Two signal lamps shine through the front panel of a household voltage stabiliser, one at each end of a row of keys. Each needs a lens that spreads the light over its whole field, closes the opening and lies flush with the panel. One design must serve both ends: 6,000 a year.

Take the middle of the opening, on the panel's flat rear face, as the datum. The opening is 7 mm wide and 12 mm high there, with 0.4 mm corners, and narrows by 1° a side toward the front. The panel's front lies 4.7 mm ahead of the datum. It is bowed sideways at R753, with its crown 43.5 mm away toward the keys.

Behind the panel, a moving key comes within 4.7 mm of the middle on one side. The flat rear face reaches 7.5 mm above and below. Screw heads begin 4.8 mm behind it. The lamp is on a circuit board 13.5 mm back. Fingers will press on the lens by mistake.

The lens is a small hollow cap moulded in opal polycarbonate, which scatters the lamp's light and stands being prodded. At 6,000 a year moulding is the obvious way to make it.

It enters the opening from behind. Its sides have the opening's own 1° taper, so a gap of 0.1 mm stays even to the front, where the face is cut to the panel's bow and lies flush. Its sides are upright, so the same lens turned half round fits the other end of the row.

A flange 1.2 mm thick rests on the panel's rear face and is glued there. It extends 1.2 mm above and below the opening but not at the sides, since a key moves close by on one of them.

A hollow from behind leaves the face 1.2 to 1.5 mm thick and the sides about 1.3 mm. A solid block would be nearly 6 mm thick, would sink as it cooled, and would dim the lamp.

The part in OpenSCAD (millimetres):

```openscad
// Lamp lens. The middle of the opening, on the panel's rear face, lies at [LENS_X, 0, KEY_SEAT].
// x = 0 is the crown of the panel's bow, and z points to the front.

$fn = 96;

BOW_R = 750;
BOW_ANGLE = 9;
BOW_STEP = 0.1;
BEZEL_H = 160;
BEZEL_T = 3;
DRAFT = 1;
KEY_H = 12;
KEY_EDGE_R = 0.4;
KEY_SEAT = -3;
KEY_FLANGE = 1.2;
KEY_ROOT_R = 0.35;
LENS_X = 43.5;
LENS_W = 7;
LENS_WALL = 1.4;
LENS_PLAY = 0.1;

// All that lies behind a bowed face whose crown is at z = proud.
module bow(proud) {
    r = BOW_R + proud;
    side = r * sin(BOW_ANGLE);
    rotate([90, 0, 0])
        linear_extrude(4 * BEZEL_H, center = true)
            polygon(concat(
                [for (a = [-BOW_ANGLE : BOW_STEP : BOW_ANGLE]) [r * sin(a), r * cos(a) - BOW_R]],
                [[side, -40], [-side, -40]]
            ));
}

// Children at the four corners of the lens opening, moved in by inset.
module at_corners(inset, z) {
    for (x = [-1, 1], y = [-1, 1])
        translate([LENS_X + x * (LENS_W / 2 - inset), y * (KEY_H / 2 - inset), z])
            children();
}

module body() {
    height = BEZEL_T + 1 - KEY_SEAT;
    intersection() {
        hull()
            at_corners(LENS_PLAY + KEY_EDGE_R, KEY_SEAT)
                cylinder(h = height, r1 = KEY_EDGE_R, r2 = KEY_EDGE_R - height * tan(DRAFT));
        bow(BEZEL_T);
    }
}

module flange() {
    translate([LENS_X - LENS_W / 2, -KEY_H / 2 - KEY_FLANGE, KEY_SEAT - KEY_FLANGE])
        cube([LENS_W, KEY_H + 2 * KEY_FLANGE, KEY_FLANGE]);
}

// Drafted pocket, open at the foot, with rounded corners and roof edges.
module hollow() {
    foot = KEY_SEAT - KEY_FLANGE;
    roof = 0.4;
    hull()
        for (z = [foot - KEY_ROOT_R, roof - KEY_ROOT_R])
            at_corners(LENS_WALL + (z - foot) * tan(DRAFT) + KEY_ROOT_R / cos(DRAFT), z)
                sphere(KEY_ROOT_R);
}

difference() {
    union() {
        body();
        flange();
    }
    hollow();
}
```
